We wind 90 turns of 0.55 mm enamelled wire round each of a motor's twelve steel teeth. At both ends of every tooth, something must keep the wire off the stamped edges and hold the end turns in place: 480,000 a year.

Take the stack's end face as z = 0 and x as the distance from the motor axis. The tooth is 6.4 wide between its tip, at x 24, and the yoke, at x 33.7. The bore's radius is 23; nothing may enter it. A peg 1.2 in diameter stands up to 0.2 high at x 31. Slot film on the tooth's flanks sticks out 2.5. The end turns build up 2.3 deep at the tip and 5.2 at the yoke. Coil ends rise at x 29, 5.3 either side of the middle. At one end of the motor a flat ring board rests on these pieces at z 9.

The winding reaches about 120 °C. Varnish bonds everything afterwards.

The wire needs a smooth saddle with a wall at each end. The saddle is as wide as the tooth and 3 mm high, so the wire crosses above the film's 2.5 mm ends. Its upper edges have a 1 mm radius, to spare the enamel.

On that saddle the turns reach 5.3 mm at the tip and 8.2 mm at the yoke. The inner cheek is therefore 6 mm high and the outer one 9 mm, which is also the height at which the ring board rests. The outer cheek is the thicker, 1.5 mm against 0.95, as it holds the deeper pile. The inner one starts at x 23.05, just clear of the bore. The cheeks are 10 and 11 mm wide; the coil ends rise between them, beside the saddle.

Flame-retardant nylon with 30 % glass stays stiff against the winding when hot. The underside is flat except for a small pocket over the peg, so the mould parts there and needs no slides.

The part in build123d (millimetres):

```python
"""Tooth insulator. The cap on one end of a tooth, which carries the end turns: x is radial, z = 0 the end of the stack."""

from build123d import *

TOOTH_W = 6.4
TIP_BACK = 24
YOKE_AT = 33.7
PEG_D, PEG_H, STATOR_PEG_R = 1.2, 0.2, 31  # half-sheared pegs lock each sheet into the next
SADDLE_H, CHEEK_H, CHEEK_T, CHEEK_W = 3, (6, 9), (0.95, 1.5), (10, 11)  # the inner and the outer cheek


def outline(points, plane=Plane.XY):
    """A sketch through points (x, y), or (x, y, corner radius)."""
    with BuildSketch(plane) as sketch:
        with BuildLine():
            Polyline(*[p[:2] for p in points], close=True)
        make_face()
        for x, y, r in (p for p in points if len(p) > 2):
            fillet(sketch.vertices().sort_by_distance((x, y, 0))[0], r)
    return sketch.sketch


def panel(x0, x1, y0, y1, plane=Plane.XY, r=0):
    return outline([(x, y, r) if r else (x, y) for x, y in ((x0, y0), (x1, y0), (x1, y1), (x0, y1))], plane)


def discs(places, d, plane=Plane.XY):
    with BuildSketch(plane) as sketch:
        with Locations(*places):
            Circle(d / 2)
    return sketch.sketch


across = Plane.YZ.offset                # local x and y are y and z

neck = TOOTH_W / 2
with BuildPart() as insulator:
    extrude(outline([(-neck, 0), (neck, 0), (neck - 0.05, SADDLE_H, 1), (0.05 - neck, SADDLE_H, 1)], across(TIP_BACK - 0.3)), YOKE_AT - TIP_BACK + 0.6, dir=(1, 0, 0))
    for start, h, t, w in zip((TIP_BACK - CHEEK_T[0], YOKE_AT), CHEEK_H, CHEEK_T, CHEEK_W):
        extrude(panel(start, start + t, -w / 2, w / 2), h, taper=0.6)
    extrude(discs([(STATOR_PEG_R, 0)], PEG_D + 0.3), 2 * PEG_H, mode=Mode.SUBTRACT)

result = insulator.part
```
